One plate closes the top of an oil mist cartridge and is also the seat of its relief valve.

Depths are from the upper face. A hand nut passes through the centre. Its 28 mm shoulder presses on the upper face with up to 3 kN, and its foot is 21.9 across. An O-ring of 18 x 2.5 sits in the foot, 5 down, on a groove bottom of 18, and enters the plate from above. A circlip on the foot, 9.4 down, keeps the plate on the nut.

Underneath, the cartridge's soft gasket covers 184 to 200 across. On top, a spring-loaded disc seals with two rubber rings, 30 to 36 and 136 to 142 across. When it lifts, 0.15 m3/s must pass between those rings at 25 m/s or less. Stay inside the cartridge's 230 outline. Damp, oily gas, 5 to 80 C. We build 600 a year.

The rubber rings need a flat face and the O-ring a true bore. I laser cut the outline and ports from 10 mm S235, then turn the upper face and the bore in one chucking, so they are square. That leaves 9, with 0.4 of play above the circlip. Zinc plating follows.

Six 36 ports give 6,110 mm2, or 0.15 / 0.00611 = 24.6 m/s. On a 92 circle they keep 10 of metal between neighbours and 4 to the outer ring.

The nut pushes in the middle and the gasket holds at 192 across. On a diameter through two ports 126 of width is left, so the average stress is 3,000 x (96 - 13) / π over 1,700 mm3, or 47 MPa.

The bore is 22, which squeezes the O-ring from 2.5 to 2.0. A 20 degree lead-in opens to 23.3, wider than the ring's free 23, so it isn't cut. The 220 outside diameter covers the gasket with 10 to spare.

The model, in FreeCAD:

```python
"""Retaining plate. Its upper face is turned as the valve's seat, and its bore has a lead-in for the nut's O-ring."""

from math import radians, tan
import FreeCAD as App
import Part
from FreeCAD import Vector

RETAINER_D, RETAINER_T, RETAINER_BORE, LEAD_IN, LEAD_ANGLE = 220, 9, 22, 1.8, 20
RELIEF_PCD = 92
RELIEF_PORTS = 6
RELIEF_BORE = 36
RELIEF_HOLES = RELIEF_PCD, RELIEF_PORTS, RELIEF_BORE


def ring(outside, bore, height, holes=None):
    """A ring or tube standing on z = 0; holes is (circle, count, diameter)."""
    cuts = [Part.makeCylinder(bore / 2, height)]
    if holes:
        circle, count, diameter = holes
        for i in range(count):
            centre = App.Rotation(Vector(0, 0, 1), i * 360 / count).multVec(Vector(circle / 2, 0, 0))
            cuts.append(Part.makeCylinder(diameter / 2, height, centre))
    return Part.makeCylinder(outside / 2, height).cut(cuts)


part = ring(RETAINER_D, RETAINER_BORE, RETAINER_T, RELIEF_HOLES)
lead_in = Part.makeCone(
    RETAINER_BORE / 2,
    RETAINER_BORE / 2 + LEAD_IN * tan(radians(LEAD_ANGLE)),
    LEAD_IN,
    Vector(0, 0, RETAINER_T - LEAD_IN),
)

result = part.cut(lead_in)
Part.show(result)
```
